A rod eye hangs on a 40 mm pin in a slot of the robot's link arm, and it needs keeping in the middle. The slot is 50 mm wide and left as cast, so it varies a little. The eye's spherical bearing has an inner ring 28 mm wide, with a 53 mm sphere that leaves its faces about 45 mm across. The eye's body is 44 mm wide, wider than the ring, with an opening about 55 mm across on its narrower side. The eye swings about the pin and must be free to tilt slightly. Side forces are small. There is one part on each side of the bearing, so 3,000 a year.

The inner ring lies 8 mm deep inside the eye, so whatever centres it has to reach in past the eye's body. A plain ring on the pin does that.

The 48 mm outside bears only on the inner ring's face and stays more than 3 mm clear of the opening all round, so the eye can tilt without touching it. The 40.2 mm bore slips over the pin.

The slot leaves 50 − 28 = 22 mm. I make each ring 10.7 mm thick, which leaves 0.6 mm of play in all. That size suits a slot of exactly 50 mm. The rough slot can come out wider as well as narrower, and facing only takes metal off, so the rings are parted off 12 mm thick, enough for a slot of 52.6 mm, and each pair is faced to its own slot; that is cheaper than milling inside a narrow slot. C45 tube, turned and parted off, is enough for the small side force. The outer edges get a 0.5 mm chamfer.

The model, in build123d:

```python
"""Eye spacer."""

import math
from build123d import *

PITCH = {3: 0.5, 4: 0.7, 5: 0.8, 6: 1, 8: 1.25, 10: 1.5, 12: 1.75, 16: 2, 20: 2.5, 24: 3}
BEARINGS = {"6002": (15, 32, 9, 20.5), "6004": (20, 42, 12, 27), "6306": (30, 72, 19, 44), "6810": (50, 65, 7, 55), "6822": (110, 140, 16, 119), "GE40": (40, 62, 28, 53)}  # bore, outside, width, inner ring
PIN_D = 40
EYE_SLOT = 50


def rounded_path(points, closed=True):
    """Lines through points (x, y), with an arc at each point that has a radius (x, y, r)."""
    corners = []
    for k, p in enumerate(points):
        b = Vector(p[:2])
        if len(p) == 2:
            corners.append([b])
            continue
        u, v = ((Vector(q[:2]) - b).normalized() for q in (points[k - 1], points[(k + 1) % len(points)]))
        half = math.acos(u.dot(v)) / 2
        corners.append([b + u * (p[2] / math.tan(half)), b + (u + v).normalized() * (p[2] / math.sin(half) - p[2]), b + v * (p[2] / math.tan(half))])
    edges = [Edge.make_three_point_arc(*c) for c in corners if len(c) == 3]
    edges += [Edge.make_line(a[-1], b[0]) for a, b in zip(corners, corners[1:] + corners[:closed]) if (a[-1] - b[0]).length > 1e-6]
    return Wire(edges)


def outline(points):
    face = Face(rounded_path(points))
    return face if face.normal_at().Z > 0 else -face


def spun(profile, on=Plane.XY):
    """The solid that a profile (r, z) sweeps about the plane's normal."""
    return on * Solid.revolve(Plane.XZ * outline(profile), 360, Axis.Z)


def turn(profile, on=Plane.XY, mode=Mode.ADD):
    revolve(on * (Plane.XZ * outline(profile)), Axis(on.origin, on.z_dir), mode=mode)


def band(inside, outside, z0, z1, edge=0):
    """The profile of a ring or disc, with its outer edges chamfered."""
    r = outside / 2
    return [(inside / 2, z0), *([(r - edge, z0), (r, z0 + edge), (r, z1 - edge), (r - edge, z1)] if edge else [(r, z0), (r, z1)]), (inside / 2, z1)]


def pilot(holes):
    """Diameter and depth of the drilled hole."""
    pitch = holes.pitch or PITCH.get(holes.d)
    return (holes.d - pitch, holes.depth + 2 * pitch) if holes.kind == "tap" else (holes.d - 0.2, holes.depth + 1.5) if holes.kind == "ream" else (holes.d, holes.depth)


def drill(*patterns):
    bits = []
    for holes in patterns:
        d, depth = pilot(holes)
        steps = [*([holes.head] if holes.head else []), *([(holes.d, holes.depth)] if d < holes.d else []), (d, depth)]
        tops = [0.5, *(-z for _, z in steps)]
        bit = spun([(0, 0.5), *(p for (size, z), top in zip(steps, tops) for p in ((size / 2, top), (size / 2, -z))), (0, -depth - 0.3 * d)])
        bits += [holes.on.location * Pos(*p) * bit for p in holes.at]
    add(bits, mode=Mode.SUBTRACT, clean=False)


def cut_groove(at, root, width):
    turn(band(root, root + 20, at, at + width), mode=Mode.SUBTRACT)


EYE_SPACER = band(PIN_D + 0.2, 48, 0, (EYE_SLOT - BEARINGS["GE40"][2] - 0.6) / 2, 0.5)  # the slot is left as cast, so the pair is faced to suit it; one size is drawn
profile = EYE_SPACER
grooves = ()
holes = ()

with BuildPart() as part:
    turn(profile)
    for groove in grooves:
        cut_groove(*groove)
    if holes:
        drill(*holes)

result = part.part
```
